The mouth of a plasma cleaner's vacuum chamber needs a frame for the door to seal on. Take x and z from the chamber's axis, and depth forward from the cabinet's front panel, which the frame lies against.

- Chamber tube, 6061: 140 x 90 mm inside. Its tenon, 148 x 98 mm with 4 mm corners, ends at depth 2.
- Front panel: M5 countersunk screws at x ±101.6, z ±101.6.
- Door: 229 mm square, at depth 12.8 under vacuum. Its O-ring runs on a 195 mm circle and presses with 3.0 kN.
- Hinge, on the left edge at x -114.5: M3 at depth 6.35, z ±25.4 and ±89.
- Door switch: M8 x 0.75 at x 76.2, z 101.6.
- Earth lead: M4 in the lower edge, x -75, depth 6.35.

Inside is oxygen plasma at 0.05 mbar. Hands load parts through the mouth. Make 150 a year.

Three things meet in this plate: a vacuum joint to the tube, a sealing face for the door, and threads for hinge and switch. It is milled from 6061, which welds to the tube. At 12.7 mm thick it leaves the closed door 0.1 mm, and 4.85 mm of metal on each side of the M3 threads in its edge.

A recess of 148.2 x 98.2 mm, 2 mm deep, takes the tenon, which bottoms there and so sets the tube's position without a fixture. The seal weld runs inside, on the vacuum side. Welding warps the plate, so the door's face is skimmed and polished afterwards.

The mouth is rounded 3 mm for the hands. Its corners then reach 83.8 mm from the axis, 13.7 mm inside the O-ring's circle.

The countersinks are 11.6 mm wide and sink the M5 heads 0.6 mm below the face, clear of the door.

The model, in build123d:

```python
"""Flange."""

from build123d import *

UP = (0, 0, 1)
FRONT = (0, -1, 0)
BACK = (0, 1, 0)
RIGHT = (1, 0, 0)
CUT = Mode.SUBTRACT
BOTH = (-1, 1)
PITCH = {3: 0.5, 4: 0.7, 5: 0.8, 6: 1}
CORE_RUN = 2.5  # pitches of core hole beyond a blind thread
CLEAR = {3: 3.4, 4: 4.5, 5: 5.5, 6: 6.6}
FLAT_HEAD = {4: (8.4, 9.4), 5: (9.3, 10.4)}  # ISO 7046: head, countersink
FLANGE, FLANGE_T, FLANGE_SCREW, FLANGE_SINK, PLATE_EDGE = 229, 12.7, 101.6, 0.6, 0.8
ROOM_W, ROOM_R, MOUTH_ROUND = 140, 6.5, 3
ROOM_H = 90
TENON_WALL = 4
TENON_SEAT = 2
TENON_PLAY = 0.1
SWITCH_X = 76.2
SWITCH_THREAD = 8
DOOR_GAP = 0.1
HINGE_Y = -FLANGE_T - DOOR_GAP / 2
LEAF_SCREW = 6.4
LEAF_TAP = 8
DOOR_BOND_X, DOOR_BOND_TAP = -75, 8  # an earth lead lies under door and flange
JAMB_SCREW_Z = (-89, -25.4, 25.4, 89)  # staggered against the screws in the door's leaf of the hinge, so that the heads pass each other when it folds


def facing(point, way=UP, across=None):
    return Plane(origin=point, z_dir=way, x_dir=across or (BACK if way[0] else RIGHT))


def at(point, way=UP, across=None):
    """The place of a piece whose own z axis points along way."""
    return Location(facing(point, way, across))


def corners(a, b=None):
    return [(i * a / 2, k * (b or a) / 2) for i in BOTH for k in BOTH]


def rods(d, starts, way, length, mode=Mode.ADD):
    with Locations(*[at(p, way) for p in starts]):
        Cylinder(d / 2, length, align=(Align.CENTER, Align.CENTER, Align.MIN), mode=mode)


def drill(d, starts, way, depth):
    rods(d, starts, way, depth, CUT)


def tap(d, starts, way, depth):
    """Blind metric threads with their deeper core holes."""
    drill(d - PITCH[d], starts, way, depth + CORE_RUN * PITCH[d])
    drill(d, starts, way, depth)


def countersink(d, mouth, starts, way, depth):
    with Locations(*[at(p, way) for p in starts]):
        Cone(mouth / 2, 0, mouth / 2, align=(Align.CENTER, Align.CENTER, Align.MIN), mode=CUT)
    drill(CLEAR[d], starts, way, depth)


def tenon(play=0):
    """Width, height and corner radius of the chamber tube's milled ends, or of their recesses."""
    r = TENON_WALL + play
    return ROOM_W + 2 * r, ROOM_H + 2 * r, r


with BuildPart() as flange:
    with BuildSketch(Plane.XZ):
        Rectangle(FLANGE, FLANGE)
        RectangleRounded(ROOM_W, ROOM_H, ROOM_R, mode=CUT)
    extrude(amount=FLANGE_T)
    fillet(flange.faces().sort_by(Axis.Y)[0].inner_wires()[0].edges(), MOUTH_ROUND)
    chamfer(flange.faces().sort_by(Axis.Y)[0].outer_wire().edges(), PLATE_EDGE)
    with BuildSketch(Plane.XZ):  # locates the tube
        RectangleRounded(*tenon(TENON_PLAY))
    extrude(amount=TENON_SEAT, mode=CUT)
    countersink(5, FLAT_HEAD[5][1] + 2 * FLANGE_SINK, [(x, -FLANGE_T, z) for x, z in corners(2 * FLANGE_SCREW)], BACK, FLANGE_T)
    drill(SWITCH_THREAD, [(SWITCH_X, 0, FLANGE_SCREW)], FRONT, FLANGE_T)  # M8 x 0.75
    tap(3, [(-FLANGE / 2, HINGE_Y + LEAF_SCREW, z) for z in JAMB_SCREW_Z], RIGHT, LEAF_TAP)
    tap(4, [(DOOR_BOND_X, -FLANGE_T / 2, -FLANGE / 2)], UP, DOOR_BOND_TAP)

result = flange.part
```
